- Spreads clean water evenly along a robot's mop roller.
- Datum: robot's centre on the floor; y rearward, z up.
- Above: an ABS lid, 1.5 mm thick, whose underside is at z = 64.5. Under it a step 0.8 mm deep, from x = -105.9 to 109.9 and from y = 38.1 to 43.9, reaches into this part. It must be sealed to this part. Water enters through it at x = 107, y = 41.
- Below: the roller's hood slides past sideways; its top is at z = 53.5 at y = 43 and rises to 55.2 at y = 46. It has twelve windows of 12 × 6 mm at y = 41, spaced 19 mm from x = -103; the water must fall through them.
- The chassis roof has bosses for 2.9 mm screws at (-60, 50) and (12, 50).
- Flow: 2 to 10 ml a minute in pulses, through a strainer with 0.5 mm holes.
- Detergent and limescale; 50,000 a year.

Even wetting at a few millilitres a minute calls for a roomy channel with small outlets, so that the outlets and not the distance set the flow. The bar is a trough 220 mm long and 10 wide, with 2 mm side walls and a 1.6 mm floor.

Twelve nozzles stand over the hood's windows. Each is 0.6 mm at its mouth, larger than the strainer's holes, so what passes the strainer passes the nozzle. The bore widens upward by 2° a side, which lets the thin mould pins draw. Short drip bosses end at z = 57, 3.5 mm above the passing hood, so drops fall off instead of creeping along the floor.

ABS welds to the ABS lid. A 0.35 mm ridge along the rim melts first under ultrasound and seals the whole seam at once. Two tabs, 1.5 mm thick, take the screws outside the sealed channel. A two-plate mould is enough.

CAD program (CadQuery, mm):

```python
"""Water bar."""

import cadquery as cq

DRAFT = 0.6  # degrees, on every moulded wall over 3 mm high
THIN = 2  # the trough's side walls
BIG = 2.9  # tapping screws
CLEAR = {BIG: 3.3}
ROOF_Z = 66
BAR_Y, BAR_FROM, BAR_TO, BAR_Z, BAR_W = 41, -108, 112, 59.5, 10
NOZZLES = [(-103 + 19 * k, BAR_Y) for k in range(12)]
NOZZLE_D = 0.6
BAR_SCREWS = [(-60, 50), (12, 50)]
DIRECTOR_H = 0.35  # energy directors of the ultrasonic welds, which melt away


def level(z):
    return cq.Workplane("XY", origin=(0, 0, z))


def bar_plan(inset, z):
    outline = (
        cq.Sketch()
        .rect(BAR_TO - BAR_FROM - 2 * inset, BAR_W - 2 * inset)
        .vertices()
        .fillet(4 - inset)
        .reset()
    )
    return cq.Workplane("XY", origin=((BAR_FROM + BAR_TO) / 2, BAR_Y, z)).placeSketch(outline)


def director(z):
    """The energy director of an ultrasonic weld: a 60 degree ridge along the middle of a thin wall's rim."""
    half = 0.6 * DIRECTOR_H + 0.02
    outer = bar_plan(THIN / 2 - half, z).extrude(DIRECTOR_H, taper=30)
    inner = bar_plan(THIN / 2 + half, z).extrude(DIRECTOR_H, taper=-30)
    return outer.cut(inner)


top = ROOF_Z - 1.5
lugs = level(top).pushPoints([(x, y - 3.5) for x, y in BAR_SCREWS]).slot2D(14, 7, 90).extrude(-1.5)
trough = bar_plan(2, top).extrude(BAR_Z + 1.6 - top, taper=DRAFT)
nozzles = level(BAR_Z).pushPoints(NOZZLES).circle(1.9).extrude(-2.5, taper=5)
bores = level(BAR_Z - 2.5).pushPoints(NOZZLES).circle(NOZZLE_D / 2).extrude(2.5 + 1.6, taper=-2)
screw_holes = level(top).pushPoints(BAR_SCREWS).circle(CLEAR[BIG] / 2).extrude(-1.5)

result = (
    bar_plan(0, top)
    .extrude(BAR_Z - top, taper=DRAFT)
    .union(lugs)
    .cut(trough)
    .union(director(top))
    .union(nozzles)
    .cut(bores)
    .cut(screw_holes)
)
```
